- Sets the speed of an air gripper by throttling a 1 mm hole. Depths are from the body's outer face.
- Hole: its sharp mouth is at 8.1, and it breaks into the cylinder from 10.0 on, where only a piston's foot passes, 0.7 clear of the cylinder's wall.
- Range: from fully shut to at least 0.2 mm² but never over 0.3, spread over several turns for a fine setting.
- Housing: 2.6 bore from 5.3 to 1.0, then an M2.5 x 0.45 thread out to 2.7 beyond the face. The needle is fitted from the inner end.
- A 2 mm thick lock nut sits on the housing's outer end; a screwdriver must still reach the needle.
- Seal: O-ring 1.6 x 0.6, in the 2.6 bore.
- 0.6 MPa must not push it out. 10,000 a year.

Fine setting calls for a slender taper. At 3 degrees a side, from a 0.8 point, each turn opens about 0.07 mm². Four turns lift it by 1.8 mm and give 0.27 mm², under the limit, with the point still in the hole. Screwed home, the point stops just short of the cylinder, by less than 0.1. A hole only 0.02 wider lets it 0.19 deeper, just into the cylinder, but still 1.1 short of the piston's foot.

A 2.55 collar carries the O-ring in a 1.65 groove, which squeezes the 0.6 cord to 0.475. The collar is also the safety stop: it meets the end of the housing's thread and can't follow the needle out.

At 15.8 long, the needle stands 1.1 past the lock nut even when shut, so its 0.5 screwdriver slot stays in reach. Everything is round except that slot. I turn it from brass rod, which cuts cleanly at a 0.8 point, then mill the slot and plate it with nickel.

The part in CadQuery (millimetres):

```python
"""Speed needle. The collar can't pass the housing's thread, so air can't blow the needle out.

The origin is on the needle's point, and +z points out of the body.
"""

import math
import cadquery as cq

M2_5 = (2.5, 0.45, 2.05)
M5_FINE = (5, 0.5, 4.5)
TAP_LEAD = 2  # pitches by which a bottoming tap's tip passes the full thread
TAP_ROOM = 1.5  # pitches of drilled hole under the tap's tip
DRILL_POINT = 140
LEAD_IN = 0.3
BODY_W = 30.6
NEEDLE_HOLE_THREAD = 5.7
SEAT_D = 1
HOUSING_BORE = 2.6
NUT_AF = 5  # ISO 4032 M2.5
NEEDLE_OUT = 6.6
NEEDLE_TURNS_OPEN = 1.7  # as set, the piston closes the gripper at 80 mm a second
NEEDLE_POINT_D = 0.8
NEEDLE_TAPER = 3  # a side: each turn opens 0.07 mm2, and the point stays in the seat when wide open
NEEDLE_TAPER_L = 2.8
NEEDLE_STEM_Z = 3.5
NEEDLE_STEM_D = 2
NEEDLE_COLLAR_D = HOUSING_BORE - 0.05
NEEDLE_COLLAR_Z = 4.9
NEEDLE_COLLAR_L = 2.3
NEEDLE_COLLAR_END = NEEDLE_COLLAR_Z + NEEDLE_COLLAR_L
NEEDLE_RELIEF_D = 1.85
NEEDLE_RELIEF_W = 1
NEEDLE_GROOVE_D = 1.65
NEEDLE_GROOVE_W = 0.8
NEEDLE_SEAL_Z = NEEDLE_COLLAR_Z + NEEDLE_COLLAR_L / 2
DRIVER_SLOT_W = 0.5
DRIVER_SLOT_DEPTH = 0.8


def tan(degrees):
    return math.tan(math.radians(degrees))


def point_length(d):
    """The length of a drill's point."""
    return d / 2 / tan(DRILL_POINT / 2)


def tap_depth(thread, full):
    """How deep the tap's tip goes for that depth of full thread."""
    return full + TAP_LEAD * thread[1]


def drill_depth(thread, full):
    """How deep a blind hole is drilled for that depth of full thread."""
    return tap_depth(thread, full) + TAP_ROOM * thread[1]


SEAT_X = BODY_W / 2 - drill_depth(M5_FINE, NEEDLE_HOLE_THREAD) - point_length(M5_FINE[2] - SEAT_D)
NEEDLE_X = SEAT_X - (SEAT_D - NEEDLE_POINT_D) / 2 / tan(NEEDLE_TAPER) + NEEDLE_TURNS_OPEN * M2_5[1]
NEEDLE_L = BODY_W / 2 + NEEDLE_OUT - NEEDLE_X
NEEDLE_TAPER_D = NEEDLE_POINT_D + 2 * NEEDLE_TAPER_L * tan(NEEDLE_TAPER)


def revolved(points):
    """A round piece on the z axis, from the (diameter, z) points of its half section."""
    return (
        cq.Workplane("XZ")
        .polyline([(d / 2, z) for d, z in points])
        .close()
        .revolve(360, (0, 0), (0, 1))
    )


def groove(inner, outer, z, width):
    """A square groove round the z axis, as a tool to cut with."""
    return revolved([(inner, z), (outer, z), (outer, z + width), (inner, z + width)])


needle = (
    revolved([
        (0, 0), (NEEDLE_POINT_D, 0), (NEEDLE_TAPER_D, NEEDLE_TAPER_L), (NEEDLE_STEM_D, NEEDLE_STEM_Z),
        (NEEDLE_STEM_D, NEEDLE_COLLAR_Z - LEAD_IN), (NEEDLE_COLLAR_D, NEEDLE_COLLAR_Z),
        (NEEDLE_COLLAR_D, NEEDLE_COLLAR_END), (M2_5[0], NEEDLE_COLLAR_END), (M2_5[0], NEEDLE_L - LEAD_IN),
        (M2_5[0] - 2 * LEAD_IN, NEEDLE_L), (0, NEEDLE_L)])
    .cut(groove(NEEDLE_RELIEF_D, HOUSING_BORE, NEEDLE_COLLAR_END, NEEDLE_RELIEF_W))
    .cut(groove(NEEDLE_GROOVE_D, HOUSING_BORE, NEEDLE_SEAL_Z - NEEDLE_GROOVE_W / 2, NEEDLE_GROOVE_W))
)
driver_slot = (
    cq.Workplane("XY", origin=(0, 0, NEEDLE_L))
    .rect(DRIVER_SLOT_W, NUT_AF)
    .extrude(-DRIVER_SLOT_DEPTH)
)

result = needle.cut(driver_slot)
```
